Two battery packs and a camera ride on one floor inside a catapult-launched aircraft. Stations (s) are mm behind the nose; x is from the centre line.

- End plates: the floor fits between s = 215 and s = 700.
- Side plates: inner faces at x = ±80, 3 thick, each with four slots 30 long and 3 high, at s = 260, 350, 480 and 660.
- Packs, 5.5 kg together, stand from s = 217 to 412. A stop glued behind them, to s = 429, passes their launch thrust to the floor: 324 N at 6 g.
- A camera plate, 150 x 94, is glued on at s = 496.5. It carries up to 2 kg, which adds 118 N at 6 g. The lens looks down through a 64 mm hole. Four nuts with 12 mm flanges stick out below it, at ±60 by ±35 from the lens.
- Foam ribs support the floor from below.
- Weight matters.
- 1,000 per year.

With foam below and plates on all four sides, the floor mostly carries load in its own plane. I cut it by laser from 3 mm plywood, 160 x 485 mm.

Eight tabs, each 30 mm long, enter the side plates. They take the launch thrust even if the glue lets go: 324 N from the packs and 118 N from the camera, 442 N over eight tab ends of 3 x 3 mm, is 6.1 MPa.

The camera needs a 64 mm hole at s = 496.5. Four 13 mm holes round it clear the nuts' flanges, so the camera plate lies flat.

Eight 50 mm holes at x = ±40 take out about 47 cm³ of wood, roughly 30 g. They stay at s = 275, 370, 582 and 660, clear of the strip under the battery stop and of the camera plate, so both have whole wood to be glued to.

The model, in build123d:

```python
"""Battery floor."""

import functools
from build123d import *

once = functools.cache
SIDES = (1, -1)  # starboard, port
PLY = 3
TEE_NUTS = {4: (5.5, 5.5, 12, 1), 5: (6.4, 6.7, 15, 1.2)}  # by thread: diameter and length of the barrel, diameter and thickness of the flange
FRAME_FRONT = 212
FRAME_REAR = 703
FRAME_X = 80
TAB = 30
FLOOR_TABS = (260, 350, 480, 660)
BATTERY = (76, 195, 75)
BATTERY_S = FRAME_FRONT + PLY + 2.5
BATTERY_SLIDE = 36.5
PAYLOAD_PLATE = (150, 94)
PAYLOAD_HOLES = (120, 70)
LENS_D = 64
PAYLOAD_S = BATTERY_S + BATTERY[1] + BATTERY_SLIDE + 0.5 + PAYLOAD_PLATE[1] / 2


def spot(x, s, z=0):
    return Vector(x, -s, z)


def deck(front, rear, half, tabs):
    """A level plate between two upright ones, with its tabs."""
    with BuildSketch() as plate:
        with Locations(spot(0, (front + rear) / 2)):
            Rectangle(2 * half, rear - front)
        with Locations(*(spot(0, s) for s in tabs)):
            Rectangle(2 * (half + PLY), TAB)
    return plate.sketch


def payload_holes():
    return [(i * PAYLOAD_HOLES[0] / 2, j * PAYLOAD_HOLES[1] / 2) for i in SIDES for j in SIDES]


@once
def make_battery_floor():
    with BuildPart() as piece:
        with BuildSketch():
            add(deck(FRAME_FRONT + PLY, FRAME_REAR - PLY, FRAME_X, FLOOR_TABS))
            with Locations(spot(0, PAYLOAD_S)):
                Circle(LENS_D / 2, mode=Mode.SUBTRACT)
                with Locations(*payload_holes()):
                    Circle(TEE_NUTS[4][2] / 2 + 0.5, mode=Mode.SUBTRACT)
            with Locations(*(spot(side * 40, s) for s in (275, 370, 582, 660) for side in SIDES)):
                Circle(25, mode=Mode.SUBTRACT)
        extrude(amount=PLY)
    return piece.part


result = make_battery_floor()
```
